Please design the load-carrying middle of a horse's bit, 5,000 a year.

Datum: the middle of the mouthpiece, X along it, Z up. At each side it links with an eye on the neighbouring bar, which is closed round your part. Those eyes lie in the XZ plane, centred at X = ±31.5 mm, Z = 0, with a 9 mm hole and a rim 4.5 mm square, rounded 2 mm. Each bar must fold 45° either way about Z.

A solid copper half-moon, 33 mm long and 14 mm wide, sits on your part's back, with its crest at Z = 13.7 mm and its ends at about Z = 5 mm. Finish the two flush, with no crevice.

Pull is end to end along X at Z = 0: 300 N without lasting bend, 1,500 N without parting. Don't count on the copper for strength. Saliva, chewing, daily rinsing.

Pull, wear and saliva call for 316 stainless, investment cast with both eyes closed.

The eyes lie flat, square to their neighbours. Wire of 5 mm round a 7 mm hole lets the 4.5 mm rim move freely. At 1,500 N its two sides carry 38 MPa of tension over 39 mm², but the eye also bends as a ring: 1,500 N × 6 mm / π over 12.3 mm³ is about 230 MPa at its tip, and 47 MPa at 300 N. Cast 316 yields at about 205 MPa and breaks at about 485 MPa, so the eye keeps its shape at 300 N, and at 1,500 N may go slightly oval but doesn't part. Centring them at X = ±23.75 mm leaves 0.25 mm of play at each joint.

Between them runs an arched bar, 10.5 mm wide and 4.2 mm thick at mid-length. Its centre is 2.9 mm above the pull, so 300 N gives about 70 MPa without the copper's help. At 1,500 N it would bend; a pull test must show that it doesn't part.

The back is a crowned seat, 48 mm radius along and 8 mm across, between two shoulders that locate the copper. They lean outward 19° each, so the wax die lifts off. The copper hides the casting gate on the seat, and silver braze fills the joint. Its alloy must hold nickel, or saliva eats along the steel under it, and no cadmium, which is poisonous.

The part in FreeCAD (millimetres):

```python
"""Link core."""

import math
import FreeCAD as App
import Part
from FreeCAD import Vector

EYE_X = 31.5  # from the middle of the mouthpiece
EYE_HOLE = 9
LINK_WIRE = 5
LINK_HOLE = 7
ARCH = [  # oval sections from the crest to the shoulder: x, underside, top, width
    (0, 0.8, 13.7, 14),
    (3, 0.7, 13, 14),
    (6, 0.3, 11.9, 13.8),
    (9, -0.2, 10.4, 13.5),
    (12, -1, 8.5, 13),
    (14.5, -1.8, 6.6, 12.5),
    (17, -2.6, 4.6, 12),
]
NOSE = [(18.5, -2.6, 3.2, 11), (19.5, -1.2, 1.2, 9)]  # the steel shoulder runs out into the eye
NOSE_BLEND = 1.5
SEAT_TOP = 5  # the crowned back of the steel bar, which the copper straddles
SEAT_R = 48  # along the link
SEAT_CROWN = 8  # radius across it
SEAT_ANGLE = 38  # between the two shoulders that hold the copper's ends
SEAT_ROUND = 1  # at the foot of each shoulder
JOINT_PLAY = 0.25  # between the tips of two eyes
LINK_EYE_X = EYE_X - EYE_HOLE / 2 + JOINT_PLAY - LINK_HOLE / 2
SEAT_CENTRE = Vector(0, 0, SEAT_TOP - SEAT_R)


def both_sides(rows):
    """The link's sections from one end to the other."""
    return [(-x, *rest) for x, *rest in rows[:0:-1]] + rows


def oval(x, low, high, width):
    middle = (low + high) / 2
    ellipse = Part.Ellipse(Vector(x, width / 2, middle), Vector(x, 0, high), Vector(x, 0, middle))
    return Part.Wire([ellipse.toShape()])


def link_body():
    """The outer form of the link, steel and copper flush with each other."""
    sections = [oval(*row) for row in both_sides(ARCH + NOSE)]
    arch = Part.makeLoft(sections, True, False, False, 8)
    eye = Part.makeTorus((LINK_HOLE + LINK_WIRE) / 2, LINK_WIRE / 2)
    eye = eye.translated(Vector(LINK_EYE_X, 0, 0))
    body = arch.fuse([eye, eye.rotated(Vector(0, 0, 0), Vector(0, 0, 1), 180)])
    joints = [
        edge
        for face in body.Faces
        if isinstance(face.Surface, Part.Toroid)
        for edge in face.Edges
        if isinstance(edge.Curve, Part.BSplineCurve)
    ]
    return body.makeFillet(NOSE_BLEND, joints)


def over_seat():
    """The room above the bar's back and between its shoulders."""
    side = (ARCH[0][3] + 1) / 2
    foot = SEAT_R - SEAT_CROWN + math.sqrt(SEAT_CROWN**2 - side**2)
    top = SEAT_R + 2 * SEAT_CROWN
    left = SEAT_CENTRE + Vector(0, -side, foot)
    crown = SEAT_CENTRE + Vector(0, 0, SEAT_R)
    right = SEAT_CENTRE + Vector(0, side, foot)
    right_top = SEAT_CENTRE + Vector(0, side, top)
    left_top = SEAT_CENTRE + Vector(0, -side, top)
    profile = Part.Wire([
        Part.Arc(left, crown, right).toShape(),
        Part.LineSegment(right, right_top).toShape(),
        Part.LineSegment(right_top, left_top).toShape(),
        Part.LineSegment(left_top, left).toShape(),
    ])
    across = Vector(0, 1, 0)
    shoulder = Part.Face(profile).rotated(SEAT_CENTRE, across, -SEAT_ANGLE / 2)
    room = shoulder.revolve(SEAT_CENTRE, across, SEAT_ANGLE)
    feet = [
        edge
        for edge in room.Edges
        if isinstance(edge.Curve, Part.Circle) and abs(edge.Curve.Radius - SEAT_CROWN) < 0.001
    ]
    return room.makeFillet(SEAT_ROUND, feet)


result = link_body().cut(over_seat())
Part.show(result)
```
